This piece carries the free end of a ball screw in a vacuum stage and stops the nut at the end of its travel. X is measured from the stop face, heights from the ground base.
- Bearing: 440C, 17 mm outside, 6 mm wide, at X 3 to 9, axis 27.5 mm up. It must slide at least 0.5 mm either way as the screw warms.
- Nut: a round boss, 22 mm outside with a 0.5 mm chamfer, meets the stop face with up to 850 N.
- Base: two M5 threads at X 5.5, 46 mm apart across the screw. The base is 60 mm wide and ends at X 12.
- The support must be able to line up with the screw before it is tightened.
- Height limit: 45 mm.
- −30 to +70 °C; 200 a year.

A plain upright block does both jobs. It is 11 mm thick, which fits on the base and gives the 6 mm bearing a through bore with 1.5 mm or more of straight wall beyond it at each end. I mill it from 420 stainless, which expands like the bearing, and cut foot and bore in one set-up to fix the centre height.

The nut lands on the ring between the bore's chamfer, 18 mm, and its own, 21 mm: 92 mm², or 9 MPa at 850 N. That force also tips the block. About the foot's far edge, 850 × 27.5 / 5.5 is 4.25 kN, shared by two M5 screws, so they have to be well tightened.

Their 5.5 mm holes leave play for lining up. Deep counterbores bring the heads down to 5 mm above the base. The top is 38.5 mm high, 2.5 mm over the bore, with shoulders sloping down on both sides.

CAD program (FreeCAD, mm):

```python
"""End support. X 0 is the middle of its thickness, so the stop face is at X -5.5; Z 0 is its foot, on the base."""

import FreeCAD as App
import Part
from FreeCAD import Vector
from math import radians, tan

CLEAR = {2.5: 2.9, 3: 3.4, 4: 4.5, 5: 5.5}
LEAD_IN = 0.5  # chamfer at the mouths of seats
WIDTH = 60
AXIS_H = 27.5  # screw above the base's top
FLOATING_BEARING = (6, 17, 6, 3.18, 7)  # 606
SUPPORT_T, SUPPORT_H, SUPPORT_KNEE, SUPPORT_SLOPE, SUPPORT_R = 11, 38.5, 18, 55, 3
SUPPORT_Y, SUPPORT_CBORE = 23, 9
SUPPORT_SEAT = 5
SUPPORT_TOP = WIDTH / 2 - (SUPPORT_H - SUPPORT_KNEE) / tan(radians(SUPPORT_SLOPE))


def lead_in(d, mouth, inward, size=LEAD_IN):
    """The cone that chamfers the mouth of a hole of diameter d."""
    return Part.makeCone(d / 2 + size, d / 2 - size, 2 * size, mouth, inward)


half = [(WIDTH / 2, 0), (WIDTH / 2, SUPPORT_KNEE), (SUPPORT_TOP, SUPPORT_H)]
points = [Vector(-SUPPORT_T / 2, y, z) for y, z in half + [(-y, z) for y, z in reversed(half)]]
outline = Part.Face(Part.makePolygon(points + points[:1]))
support = outline.extrude(Vector(SUPPORT_T, 0, 0))
top_corners = [
    e for e in support.Edges
    if abs(e.CenterOfMass.x) < 1e-6 and abs(e.CenterOfMass.z - SUPPORT_H) < 1e-6
]
support = support.makeFillet(SUPPORT_R, top_corners)

# The 606 bearing slides in this bore, H7, as the screw warms
near = Vector(-SUPPORT_T / 2, 0, AXIS_H)
far = Vector(SUPPORT_T / 2, 0, AXIS_H)
support = support.cut(Part.makeCylinder(FLOATING_BEARING[1] / 2, SUPPORT_T, near, Vector(1, 0, 0)))
support = support.cut(lead_in(FLOATING_BEARING[1], near, Vector(1, 0, 0)))
support = support.cut(lead_in(FLOATING_BEARING[1], far, Vector(-1, 0, 0)))

# The play round its two screws lets it line up with the ball screw
for y in (-SUPPORT_Y, SUPPORT_Y):
    support = support.cut(Part.makeCylinder(CLEAR[5] / 2, SUPPORT_H, Vector(0, y, 0)))
    support = support.cut(
        Part.makeCylinder(SUPPORT_CBORE / 2, SUPPORT_H - SUPPORT_SEAT, Vector(0, y, SUPPORT_SEAT))
    )

result = support.removeSplitter()
Part.show(result)
```
